Design the arm that carries one rotor of a quadcopter. All distances run outward from the aircraft's vertical axis.

Four split clamps, 6 mm wide and bored 16.1 mm, hold it at 60, 87, 304.5 and 352 mm. A 2 mm pin stands up from below in those at 60 and 304.5 and must key the arm. The rotor's axis is at 329.5 mm and lifts 30 N.

Three motor leads of 2.5 mm run inside to a 10.8 mm round connector, which lies in the outer end in a rubber grommet. A sensor lead enters from the side at 332 mm, with a 5 x 2.8 mm plug that must pass. On two arms this entry faces left, on two it faces right.

Keep the inner end beyond 45 mm, clear of a circuit board, and the outer end within 358 mm, clear of the looping leads. It flies in rain. 240 a year.

The clamps fix the outside at 16 mm and the leads want the inside empty, so this is a tube: 7075, 1 mm wall, sawn to 304 mm, drilled and anodised. The 14 mm bore leaves room for the grommet round the connector.

The greatest moment is at the outer face of the clamp at 87 mm: 30 N x 239.5 mm = 7.2 N m, which gives 43 MPa and about 1.5 mm of bend at the rotor. Strength is ample; stiffness is what the section is for.

I therefore keep holes away from that place. The key holes, 2.2 mm, lie at the innermost clamp, where the moment has run out, and close to the rotor, where it is still small. They go through both walls, so the arm can be rolled over and one piece serves both hands. The side port is 7 mm, in one wall only, and passes the plug's 5.7 mm diagonal. The tube weighs about 40 g.

The part in build123d (millimetres):

```python
"""Arm, about the middle of its length: x points outward, and x = 0 lies 203.5 mm from the aircraft's vertical axis."""

import math
from build123d import *

TUBE_D, TUBE_WALL = 16, 1
MOTOR_XY = 233
MOTOR_R = MOTOR_XY * math.sqrt(2)
ARM_L, ARM_PAST_MOTOR, ARM_PORT, PORT_D = 304, 26, 2.5, 7
ARM_START = MOTOR_R + ARM_PAST_MOTOR - ARM_L
PIN_CLEAR = 2.2
ROOT_CLAMPS = (60, 87)
MOUNT_CLAMPS = (-25, 22.5)
LOW = (Align.CENTER, Align.CENTER, Align.MIN)
CUT = Mode.SUBTRACT


def bore(at, way, d, depth):
    """A flat-bottomed hole from a point, going the given way."""
    with Locations(Plane(at, z_dir=way)):
        Cylinder(d / 2, depth, align=LOW, mode=CUT)


def tube(length):
    with BuildSketch(Plane.YZ.offset(-length / 2)) as section:
        Circle(TUBE_D / 2)
        Circle(TUBE_D / 2 - TUBE_WALL, mode=CUT)
    return section.sketch


ARM_PORT_X = ARM_L / 2 - ARM_PAST_MOTOR + ARM_PORT
ARM_KEYS = [r - ARM_START - ARM_L / 2 for r in (ROOT_CLAMPS[0], MOTOR_R + MOUNT_CLAMPS[0])]

with BuildPart() as arm:
    extrude(tube(ARM_L), amount=ARM_L)
    bore((ARM_PORT_X, 0, 0), (0, 1, 0), PORT_D, TUBE_D)
    for x in ARM_KEYS:  # through both walls, since every other arm is rolled over
        bore((x, 0, -TUBE_D), (0, 0, 1), PIN_CLEAR, 2 * TUBE_D)

result = arm.part
```
